Two of these in each gripper, 1,000 a year, keep a sliding cross pin on a straight line. Datum: the pin's axis, y along it, z in the direction of travel.

- Track: a channel in a hard anodised aluminium wall, 25.6 mm wide in x, its floor at y 25.5.
- The pin is 11.97 mm, with a flat 4.5 mm above its axis that starts at a shoulder at y 18.9. The pin ends at y 25. The flat has to keep its direction along the track.
- Nothing else holds the part on the pin; channel floor and shoulder must keep it there.
- Just inside the shoulder a 16 mm roller turns on the pin, its outer face at y 18.8. The part must keep it on too.
- Travel 28 mm at 160 mm/s. At the top, a 25.4 mm ring in the same channel is centred 22 mm above the pin.
- Side load along x: 280 N.
- Some grease, oil and metal dust.

A block that slides on hard anodised aluminium with little grease calls for a bearing metal, so it is milled from phosphor bronze flat.

The width is 25.52 mm, which leaves 0.08 mm of play in the channel. The ring limits the height: at the top of travel its edge is 22 - 12.7 = 9.3 mm above the pin's axis. Half of 17 mm leaves 0.8 mm. With 2 mm corners, about 13 x 5.6 mm of flank bears, and 280 N presses there with under 4 MPa.

At 6.4 mm thick it fills the space from the shoulder to 0.2 mm off the channel's floor, so it can't come off and needs no clip. Its face round the 12 mm bore stands in the 16 mm roller's way, so the roller can move out by 0.1 + 0.2 = 0.3 mm at most and stays on too.

The bore is 12 mm with a flat at 4.55 mm, broached through. It slips over the pin's flat by hand and holds the pin's direction. The edges are chamfered 0.4 mm.

CAD program (CadQuery, mm):

```python
"""Guide shoe. Slips on the cam pin's flat as far as the shoulder, and slides in the wall's channel, which keeps it and the rollers on.

Drawn lying flat: here z runs along the pin, from the middle of the shoe's thickness, and y is the direction of travel.
"""

import math

import cadquery as cq

LEAD = 0.4
CHANNEL_W = 25.6
CAM_BORE = 12
SHOE_W, SHOE_L, SHOE_T, SHOE_R = CHANNEL_W - 0.08, 17, 6.4, 2
SHOE_FLAT = 4.55


def shoe_bore():
    half_flat = math.sqrt((CAM_BORE / 2) ** 2 - SHOE_FLAT**2)
    return (
        cq.Workplane("XY")
        .moveTo(-half_flat, SHOE_FLAT)
        .lineTo(half_flat, SHOE_FLAT)
        .threePointArc((0, -CAM_BORE / 2), (-half_flat, SHOE_FLAT))
        .close()
        .extrude(SHOE_T, both=True)
    )


shoe = (
    cq.Workplane("XY")
    .box(SHOE_W, SHOE_L, SHOE_T)
    .edges("|Z")
    .fillet(SHOE_R)
    .cut(shoe_bore())
    .faces("|Z")
    .edges()
    .chamfer(LEAD)
)

result = shoe
```
